A running humanoid robot needs a sole under the front of each foot, to grip the track and soften the step.

It goes on the flat underside of a metal foot plate. Measured forward from the ankle axis, the plate is 78 mm wide from 93 to 135 mm and narrows to a rounded toe at 176. Toward the heel it narrows to about 46 mm at 44. Recessed cover screws lie at 90 and 126 mm and may be covered. A countersunk M6 screw at 20 mm should stay reachable. The heel gets its own pad, which will follow your thickness.

A landing puts 1.55 kN on the pad's middle. Expect grit, sun and dry tracks. The pad wears and will be renewed during the robot's life. 200 a year.

Grip and wear decide this piece. It is rubber sheet, 10 mm thick, cut by water jet, so a change of outline needs no new tool. A laser would char rubber this thick and leave soot on the edge. "Rubber" alone settles neither grip nor wear, so the order must name the compound: black, abrasion-resistant outsole rubber of 60 to 70 Shore A, protected against sun and ozone.

The pad follows the edge of the plate round the toe and starts 72 mm ahead of the ankle. That makes it 104 mm long, under the ball and toes where a runner's load lands. The arch stays open and the M6 screw at 20 mm can be reached.

The area is about 7,600 mm², so a landing presses with 1,545 / 7,600 = 0.2 MPa, which is light for rubber. Both faces are plain. The top gives a full surface for adhesive, and the bottom wears evenly. There is no tread, which suits dry tracks only.

The part in FreeCAD (millimetres):

```python
"""Forefoot pad."""

import math
import FreeCAD as App
import Part
from FreeCAD import Vector

FOOT_OUTLINE = [(-80, 32, 28), (-8, 32, 20), (22, 20, 20), (44, 23, 30), (86, 39, 40), (148, 39, 60), (176, 26, 18)]
SOLE_T = 10
FORE_PAD_X = (72, 176)


def symmetric(half):
    """The corners of a whole outline from those of its +v half."""
    return [*half, *[(u, -v, r) for u, v, r in reversed(half)]]


def outline(corners):
    """A polygon through (u, v, corner radius)."""
    points, stations = [Vector(u, v, 0) for u, v, r in corners], []
    for k, (corner, p) in enumerate(zip(corners, points)):
        radius = corner[2]
        back = (points[k - 1] - p).normalize()
        on = (points[(k + 1) % len(points)] - p).normalize()
        half = back.getAngle(on) / 2
        reach = radius / math.tan(half)
        middle = p + (back + on).normalize() * (radius / math.sin(half) - radius)
        stations.append([p + back * reach, middle, p + on * reach])
    edges = []
    for here, after in zip(stations, stations[1:] + stations[:1]):
        edges.append(Part.Arc(*here).toShape())
        if (after[0] - here[-1]).Length > 1e-6:
            edges.append(Part.LineSegment(here[-1], after[0]).toShape())
    return Part.Face(Part.Wire(edges))


span = FORE_PAD_X

foot = outline(symmetric(FOOT_OUTLINE[::-1])).extrude(Vector(0, 0, SOLE_T))
result = foot.common(Part.makeBox(span[1] - span[0], 100, SOLE_T, Vector(span[0], -50, 0)))
Part.show(result)
```
